Design the end rib of a wing's centre panel. It gives the skins their shape and takes the push of the square tube that carries the outer panel. Datum: leading edge, x aft, z up from the chord line.

- Wing section NACA 4415, chord 348, inside skins of 1.3.
- Nose dowel of 12 at x 7.4, z 0. Rear spar's front face at x 269.
- Main spar at x 116: a web 12 thick between two caps, each 30 wide and 8 high, against the skins.
- Tube 25 square, centred on x 146, z 13.
- A plate 9 thick is bonded to the rib's inboard face from x 122 to 174, with the same tube hole.
- Servo leads pass at x 198, z 10.

At 3.5 g the tube pushes up or down with 1.5 kN on rib and plate together. The same rib stands again at the tube's inner end, there with the plate on its outboard face. Four per aircraft, 120 a year.

Everything here lies in one plane, so the rib is 6 mm plywood, laser-cut and sealed. With the 9 mm plate, the tube bears on 25 × 15 mm: 1,500 / 375 = 4 MPa, which is modest for plywood.

The tube's hole is 25.2 square, a glue fit. Behind the caps, about 9 mm of wood stays below it and 11 mm above.

The outline stands 0.15 mm inside the skins for glue. Notches take both caps. A slot from below, half the web's height, lets rib and web interlock, so neither is cut through. The nose ends in a hollow round the dowel.

The rear window is 54 × 16 mm at x 210, and the leads pass through it. A second window, 39 × 18 mm, opens the nose.

The part in build123d (millimetres):

```python
"""Centre rib, drawn flat: x aft from the leading edge, y up from the chord line (the brief's z), thickness half each side of z = 0.
The variable y and the comments' y are the distance out from the wing's middle; the comments' z is the brief's."""

import math
from functools import cache
from types import SimpleNamespace as Sizes
from build123d import *

ADD = Mode.ADD
CUT = Mode.SUBTRACT
BOND = 0.15
PLY, HEAVY_PLY = 6, 9
CHORD, TIP_CHORD, TIP_NOSE = 348, 270, 50
THICK, CAMBER = 0.15, 0.04  # NACA 4415
CENTRE_END, PANEL_ROOT, PANEL_TIP = 378, 422, 1500
SKIN = 1.3
FLAP_CHORD = 70
SPAR_X, CENTRE_CAP_W, CAP_W, CAP_H = 116, 30, 20, 8
CENTRE_WEB_T = 12  # its glued edges pass the joiners' couples into the caps
CENTRE_RIBS, PANEL_RIBS = (55, 180, 375), (425, 660, 1480)
RIB_WINDOWS = ((0.14, 0.2, 18), (0.55, 0.66, 16))  # from, to as shares of the chord; height
LEADING_EDGES = {"Centre": Sizes(d=12, root=(7.4, -CENTRE_END, 0), tip=(7.4, CENTRE_END, 0)),  # dowels behind the nose seam
                 "Panel": Sizes(d=10, root=(6.4, PANEL_ROOT + 0.5, 0), tip=(55.6, PANEL_RIBS[-1] + 2, 0))}
JOINER = Sizes(x=146, z=13, side=25, wall=2, r=2, reach=250, screw=26)
DOWEL = Sizes(x=24, z=4, d=8, long=40, out=14)
SPAR_END = PANEL_RIBS[-1] + PLY / 2


def block(x0, x1, y0, y1, z0, z1, mode=ADD, on=Location()):
    with Locations(on * Pos((x0 + x1) / 2, (y0 + y1) / 2, (z0 + z1) / 2)):
        Box(abs(x1 - x0), abs(y1 - y0), abs(z1 - z0), mode=mode)


def foil(nose, chord, thick, camber, inset=0, upto=0.94, count=20):
    """A four-digit NACA section as (x, z), from below round the nose to above, as far back as upto, set in by inset."""
    def point(u):
        x = u * u
        half = 5 * thick * (0.2969 * abs(u) - 0.126 * x - 0.3516 * x ** 2 + 0.2843 * x ** 3 - 0.1036 * x ** 4) + 0.6 * x ** 4 / chord
        mean = camber * (1 - ((x - 0.4) / (0.4 if x < 0.4 else 0.6)) ** 2)
        return Vector(nose + chord * x, chord * (mean + math.copysign(half, u)))

    points = []
    for k in range(-count, count + 1):
        u = math.sqrt(upto) * k / count
        way = (point(u + 1e-5) - point(u - 1e-5)).normalized()
        points.append((point(u).X + inset * way.Y, point(u).Y - inset * way.X))
    return points


def foil_wire(points):
    return Wire([Edge.make_spline(points, parameters=list(range(len(points)))), Edge.make_line(points[-1], points[0])])


def planform(y, tapered):
    """Leading edge and chord at y."""
    share = (y - PANEL_ROOT) / (PANEL_TIP - PANEL_ROOT) if tapered else 0
    return TIP_NOSE * share, CHORD + (TIP_CHORD - CHORD) * share


def rear_face(y):
    return sum(planform(y, True)) - FLAP_CHORD


def cap_width(y):
    return CENTRE_CAP_W if y < PANEL_ROOT else CAP_W


def web_thickness(y):
    return CENTRE_WEB_T if y < PANEL_ROOT else PLY


@cache
def cap_seat(y, way):
    """z of the face on which a spar cap meets the web: straight from the panel's root to its tip."""
    def under_skin(station):
        inside = foil(*planform(station, True), THICK, CAMBER, SKIN + 0.04, count=1200)
        return min(way * z for x, z in inside if way * z > 0 and abs(x - SPAR_X) < cap_width(y) / 2 + 0.2)

    share = max(y - PANEL_ROOT, 0) / (SPAR_END - PANEL_ROOT)
    return way * (under_skin(PANEL_ROOT) * (1 - share) + under_skin(SPAR_END) * share - CAP_H)


def rib_windows(y):
    """Centre, length and height of a rib's windows."""
    nose, chord = planform(y, y > PANEL_ROOT)
    for start, end, high in RIB_WINDOWS:
        x, long = nose + chord * (start + end) / 2, chord * (end - start) + high
        x = min(x, SPAR_X - CAP_W - long / 2) if x < SPAR_X else x
        share = (x - nose) / chord
        yield x, chord * CAMBER * (1 - ((share - 0.4) / (0.4 if share < 0.4 else 0.6)) ** 2), long, high * (chord / CHORD) ** 2


def leading_edge(y):
    """Diameter of the leading edge's dowel, and x, z of its centre at y."""
    dowel = LEADING_EDGES["Panel" if y > PANEL_ROOT else "Centre"]
    root, tip = Vector(dowel.root), Vector(dowel.tip)
    centre = root + (tip - root) * ((y - root.Y) / (tip.Y - root.Y))
    return dowel.d, centre.X, centre.Z


y = CENTRE_RIBS[-1]
t = PLY

outboard = y + t / 2
points = foil(*planform(outboard, y > PANEL_ROOT), THICK, CAMBER, SKIN + BOND)
low, high = cap_seat(y, -1), cap_seat(y, 1)
dowel, *nose = leading_edge(y)
with BuildPart() as plate:
    with BuildSketch():
        add(Face(foil_wire(points[::-1])))
        with Locations(tuple(nose)):
            Circle(dowel / 2 + BOND, mode=CUT)
        with Locations((nose[0] + dowel / 4, 0)):
            Rectangle(2 * dowel, 60, align=(Align.MAX, Align.CENTER), mode=CUT)
        for x, z, long, tall in list(rib_windows(y))[1 if y == CENTRE_RIBS[0] else 0:]:  # the innermost ribs, at y 55, have a solid nose
            with Locations((x, z)):
                SlotOverall(long, tall, mode=CUT)
        if abs(y - PANEL_ROOT) < JOINER.reach:
            with Locations((JOINER.x, JOINER.z)):
                play = 0.4 if y > PANEL_ROOT else 0.2  # it slides in the outer panel
                Rectangle(JOINER.side + play, JOINER.side + play, mode=CUT)
        if y == PANEL_RIBS[0]:
            with Locations((DOWEL.x, DOWEL.z)):
                Circle(DOWEL.d / 2 + 0.1, mode=CUT)
    extrude(amount=t / 2, both=True)
    block(rear_face(max(outboard, PANEL_ROOT)) - HEAVY_PLY - 0.02, CHORD, -30, 50, -PLY, PLY, CUT)
    for z0, z1 in ((high - 0.05, 60), (-30, low + 0.05)):  # notches for the caps
        block(SPAR_X - cap_width(y) / 2 - 0.1, SPAR_X + cap_width(y) / 2 + 0.1, z0, z1, -PLY, PLY, CUT)
    block(SPAR_X - web_thickness(y) / 2 - 0.1, SPAR_X + web_thickness(y) / 2 + 0.1, -30, (low + high) / 2, -PLY, PLY, CUT)  # halved over the web

result = plate.part
```
